- Drives the belt of a miniature conveyor at 0.15 m/s or more; the shaft turns at 174 rpm.
- Belt: toothed inside, 1.5 mm pitch, 18 mm wide. It is changed by sliding it off sideways, and the conveyor's bed guides its edges.
- Measured from the belt's centre line: a shaft shoulder at 9.7 mm on one side, a bearing at 10 mm on the other.
- The shaft is 5.99 mm in diameter, with a flat 2.5 mm from its axis, 15 mm long and centred on the belt.
- The bed's top, which the belt slides on, is 10 mm above the shaft axis; the belt's teeth should arrive just below that level.
- Torque: 0.11 Nm steady, 1.4 Nm when the belt jams. Belt tension pulls with 40 N, and with about 140 N in that jam.
- 200 a year, for a dry room.

Belt speed and bed height settle the tooth count. Forty-two teeth at 1.5 mm pitch move the belt 63 mm a turn, or 0.18 m/s at 174 rpm. The outside is then 19.6 mm, and grooves 0.6 mm deep bring the belt's teeth in at 9.2 mm, under the bed's 10 mm.

It is turned from 6061-T6 and hobbed straight through. There are no flanges, because the belt has to slide off sideways and the bed guides it. The 19.4 mm length covers the belt with 0.7 mm to spare at each edge, and leaves 0.3 mm before the bearing.

The bore is 6.02 mm, chamfered at both ends. Two M3 set screws, 4.5 mm either side of the middle, press on the shaft's flat through about 6 mm of wall. In a jam they resist turning only across their tips, 2 mm wide: 1,400 / 1 / 2 = 700 N each. That needs a test.

The model, in build123d:

```python
"""Pulley."""

from build123d import *

EDGE = 0.3  # broken edges and lead-ins
PULLEY_TEETH, PULLEY_D, PULLEY_L, GROOVE_W, GROOVE_DEPTH = 42, 19.6, 19.4, 0.9, 0.6
PULLEY_BORE = 6.02
GRUB_M = 3
GRUB_Z = (-4.5, 4.5)


def turned(outside, inside=None):
    """A round piece about Z from its (diameter, z) outlines, both listed in the same direction."""
    inside = inside or [(0, outside[0][1]), (0, outside[-1][1])]
    with BuildPart() as piece:
        with BuildSketch(Plane.XZ):
            with BuildLine():
                Polyline([(d / 2, z) for d, z in [*outside, *reversed(inside)]], close=True)
            make_face()
        revolve(axis=Axis.Z)
    return piece.part


def barrel(d, z0, z1, edge=EDGE):
    """Outline of a diameter with both edges broken; a negative edge opens a bore's mouths."""
    return [(d - 2 * edge, z0), (d, z0 + abs(edge)), (d, z1 - abs(edge)), (d - 2 * edge, z1)]


with BuildPart() as pulley:
    with BuildSketch():
        Circle(PULLEY_D / 2)
        with PolarLocations(PULLEY_D / 2, PULLEY_TEETH):
            SlotOverall(2 * GROOVE_DEPTH, GROOVE_W, mode=Mode.SUBTRACT)
    extrude(amount=PULLEY_L / 2, both=True)
    add(turned(barrel(PULLEY_BORE, -PULLEY_L / 2, PULLEY_L / 2, -EDGE)), mode=Mode.SUBTRACT)
    with BuildSketch(Plane.YZ):
        with Locations([(0, z) for z in GRUB_Z]):
            Circle(GRUB_M / 2)
    extrude(amount=PULLEY_D, mode=Mode.SUBTRACT)

result = pulley.part
```
